The fork lets a small camera head pan and tilt by hand. Its datum is the point where the upright pan axis crosses the tilt axis, which lies along x; z is up.

Below is a foot with its top at z = -7.5, a 5.2 mm bore and its underside at -10.7. A wave washer, 0.5 mm high as fitted, goes under that, then a 0.8 mm washer and a 2.2 x 6.5 tapping screw. Round the bore the foot has a recess of radius 5.8, 2 mm deep and 240° wide, centred on the front; it must limit the pan to 90° each way.

The camera's knuckle is 19.4 mm wide with a radius of 3 mm. It turns on a 3 mm pin at x > 0 and a 3 mm shoulder screw at x < 0. On the screw's side, a 0.8 mm friction washer and a sprung shim clamp the fork between x = -10.5 and -12.5 with 65 N. The camera's upward tilt ends on a face at z = -4.5. A hand may push 10 N sideways, 58 mm up. 2,000 a year.

The clamp fixes one ear at 2 mm thick, and I make the other the same, which gives a fork 25 mm wide. Its floor is 3 mm thick, from the foot's top to the tilt's end stop. ABS moulds all of it in one piece, with a slide each side for the eyes.

The stem is 5 mm across for the 5.2 mm bore and ends 0.5 mm below the foot, so the screw pulls the washer against the stem's end and the wave washer alone sets the pan's friction. The screw grips 5.7 mm. A lug of 60° under the sole has 180° of travel in the recess.

The eyes are 3.25 mm, and pin and screw enter them endwise. Each eye opens upward through a 2 mm throat, too narrow for a 3 mm pin to lift out. The sideways push pulls up on one ear with 10 x 58 / 23 = 25 N, which the lips of the throat hold. That bends the 4.4 mm of ear on each side of the eye to about 9 MPa, and ABS yields near 40.

The model, in CadQuery:

```python
"""Camera fork."""

import math
import cadquery as cq

TAPPING_PILOT = 1.75
DRAFT = 1
CLIP_TOP = -7.5
CLIP_WALL = 2
FORK_W = 25
FORK_L = 12
FORK_EAR = 2
FORK_FLOOR = 3
FORK_STEM = 5.2
TILT_EYE_D = 3.25
TILT_THROAT = 2
PAN_LUG_R = 5.6
PAN_LUG_ANGLE = 60
PAN_LUG_H = 1.8
PAN_BOSS = (15, 1.2)
PAN_WASHER_Z = CLIP_TOP - CLIP_WALL - PAN_BOSS[1] - 0.5


def fork_eyes():
    """The keyholes in the ears; pin and screw go in endwise, and don't pass the throat."""
    half = [(TILT_THROAT / 2, 0), (TILT_THROAT / 2, 2.4), (2.2, 5)]
    throat = (
        cq.Workplane("YZ")
        .polyline(half + [(-u, v) for u, v in reversed(half)])
        .close()
        .extrude(FORK_W, both=True)
    )
    return cq.Workplane("YZ").circle(TILT_EYE_D / 2).extrude(FORK_W, both=True).union(throat)


def fork_stem():
    """The upright stem under the fork; below the clip it narrows toward the washer."""
    r = (FORK_STEM - 0.2) / 2
    clip_bottom = CLIP_TOP - CLIP_WALL
    tip_r = r - (clip_bottom - PAN_WASHER_Z) * math.tan(math.radians(DRAFT))
    return (
        cq.Workplane("XZ")
        .polyline([(0, CLIP_TOP), (r, CLIP_TOP), (r, clip_bottom), (tip_r, PAN_WASHER_Z), (0, PAN_WASHER_Z)])
        .close()
        .revolve(360, (0, 0), (0, 1))
    )


def pan_sector(radius, angle, depth):
    """A sector under the fork's sole, symmetric about -y."""
    u = radius * math.sin(math.radians(angle / 2))
    v = -radius * math.cos(math.radians(angle / 2))
    return (
        cq.Workplane("XY", origin=(0, 0, CLIP_TOP - depth))
        .lineTo(-u, v)
        .threePointArc((0, -radius), (u, v))
        .close()
        .extrude(depth)
    )


height = 3.5 - CLIP_TOP
gap = (
    cq.Workplane("XY", origin=(0, 0, CLIP_TOP + FORK_FLOOR))
    .rect(FORK_W - 2 * FORK_EAR - 0.1, 2 * FORK_L)
    .extrude(height, taper=-0.6)
)
fork = (
    cq.Workplane("XY", origin=(0, 0, CLIP_TOP))
    .rect(FORK_W + 0.15, FORK_L)
    .extrude(height, taper=0.6)
    .faces(">Z")
    .edges("|X")
    .fillet(3)
    .cut(gap)
    .cut(fork_eyes())
    .union(fork_stem())
    .union(pan_sector(PAN_LUG_R, PAN_LUG_ANGLE, PAN_LUG_H))  # ends the pan before the lead winds up
    .copyWorkplane(cq.Workplane("XY"))
    .hole(TAPPING_PILOT)
)

result = fork
```
